This piece carries the rear end of a clinometer's pendulum and also damps it with thick oil. Measure heights from the bulkhead.

- Arbor: pivot 0.77 mm across, from 8.3 to 9.5; flat shoulder of 1.4 mm at 9.5; from 10 to 16.5 a plain cylinder of 4.6 mm. It may move 0.3 mm forward.
- Critical damping is 0.28 N mm per rad/s; 0.4 to 1.0 of that is wanted at 25 °C.
- Oil: 25 mm³ of silicone, 100,000 cSt. It must stay in place in any position, without a seal, from -5 to +50 °C.
- Housing: acetal, hole 7.95 mm from 9.5 to 13.5. The piece goes in from the front and its height must need no adjusting.
- The pendulum's weight sweeps past at 16.5; a steel plate lies behind at 6.5.
- When the needle is fitted, the arbor is pushed back with 35 N.
- 3,000 are needed each year.

The arbor's cylinder can shear the oil itself if the bearing is a blind cup round it. I turn it from free-cutting brass, with well and pivot hole bored in one chucking so that they are in line.

The well is 5 mm across, which leaves a gap of 0.2 mm. Over its 3.5 mm of straight length this gives about 0.15 N mm per rad/s, half of critical, and the end and mouth add more. Capillarity holds the oil in so narrow a gap. The last 2 mm widen to 6 mm, so the oil can rise and fall there as it expands.

In the well's floor, at 9.5, is a 0.8 mm hole, 1.5 mm deep, for the pivot. The flat round it takes the shoulder: 35 N on 1.04 mm² is 34 MPa, easy for brass.

Outside, a knurled body of 8 mm grips the housing by 0.05 mm, and a flange of 9.5 mm sets the height. It ends at 15.5, 1 mm from the weight.

The model, in CadQuery:

```python
"""Rear bearing. Blind oil well with the pivot's hole in its floor, on which the arbor's shoulder bears while the needle is pushed on"""

from math import radians, tan
import cadquery as cq

CUP_FLOOR = 13.5
BORE = 0.8
BEARING_D = 8
BEARING_FLANGE_D = 9.5
BEARING_Z = 7
BEARING_TOP = 15.5
BEARING_DEPTH, DRILL_POINT = 1.5, 118  # of the rear pivot's hole
LEAD = 0.2
WELL_D = 5
WELL_Z = 9.5
MOUTH_D = 6
MOUTH_H = 2


def cone(d):
    """Height of a drill's point."""
    return d / 2 / tan(radians(DRILL_POINT / 2))


BEARING_OUTSIDE = [(BEARING_D / 2 - LEAD, BEARING_Z), (BEARING_D / 2, BEARING_Z + 2 * LEAD), (BEARING_D / 2, CUP_FLOOR),
                   (BEARING_FLANGE_D / 2, CUP_FLOOR), (BEARING_FLANGE_D / 2, BEARING_TOP)]
WELL = [(MOUTH_D / 2, BEARING_TOP), (WELL_D / 2, BEARING_TOP - MOUTH_H), (WELL_D / 2, WELL_Z)]

hole = WELL_Z - BEARING_DEPTH
result = (
    cq.Workplane("XZ")
    .polyline([(0, BEARING_Z), *BEARING_OUTSIDE, *WELL, (BORE / 2, WELL_Z), (BORE / 2, hole), (0, hole - cone(BORE))])
    .close()
    .revolve(360, (0, 0), (0, 1))
)
```
